- Guides power and signal leads, the thickest 7 mm, from a robot's base up into its electronics bay.
- Datum: top of the base shell, z upward.
- Base shell: plastic, 3 thick, with a slot 132 × 18, corner radius 7.
- Bay plate: aluminium, 4 thick, underside at z = 22, with the same slot straight above.
- The leads pull sideways on the edges and shake as the robot drives. They must not touch the cut metal or hang free in the gap.
- The bay plate is lowered on after the shell is in place, and technicians lift it off again.
- Drips may run over the shell.
- 40 needed a year.

Two slots, one above the other, can share one sleeve, and the plates can hold it without a screw. Rubber edging would need gluing twice and leave the gap open. At 40 a year the sleeve is printed in PA12, which is tough enough for leads. It comes grainy from the printer, so it is ordered vapour-smoothed.

Outside it is 131.4 × 17.4 and slips into both slots with 0.3 all round. It stands out 1 beyond each plate, so the leads bend over plastic and not over the metal edge. Leads that pull and shake would chafe on square rims, so the passage's rims at top and bottom are rounded to a radius of 1. That leaves 0.7 of the wall's 1.7 flat at each end, and the full wall within the slots. Between the plates it widens to 135 × 21. That collar is 21.7 high in a gap of 22, so the bay plate traps it without being held up.

The passage is 128 × 14 with a wall of 1.7 in the slots. The collar stands round the shell's slot and turns most drips aside, though it doesn't seal.

The model, in CadQuery:

```python
"""Riser grommet. z = 0 is the top of the base shell, and y = 0 the middle of the base, 128 ahead of the slots' middle. DECK_Z and BAY_Z are heights over the floor."""

import cadquery as cq

DECK_Z = 200
SHELL_T = 3
BAY_Z = 222
BAY_T = 4

RISER_Y = 128
RISER = (132, 18)


def riser_slot(inset, start, end):
    """The cables' way from the base up to the bay."""
    outline = cq.Sketch().rect(RISER[0] - 2 * inset, RISER[1] - 2 * inset).vertices().fillet(7 - inset)
    return cq.Workplane("XY", origin=(0, RISER_Y, start)).placeSketch(outline).extrude(end - start)


grommet = (
    riser_slot(0.3, -SHELL_T - 1, BAY_Z - DECK_Z + BAY_T + 1)
    .union(riser_slot(-1.5, 0, BAY_Z - DECK_Z - 0.3))
    .cut(riser_slot(2, -SHELL_T - 1, BAY_Z))
)

# the leads bend over the passage's rims, at the bottom and the top
rims = [edge for face in grommet.faces("<Z or >Z").vals() for edge in face.innerWires()[0].Edges()]
grommet = grommet.newObject(rims).fillet(1)

result = grommet
```
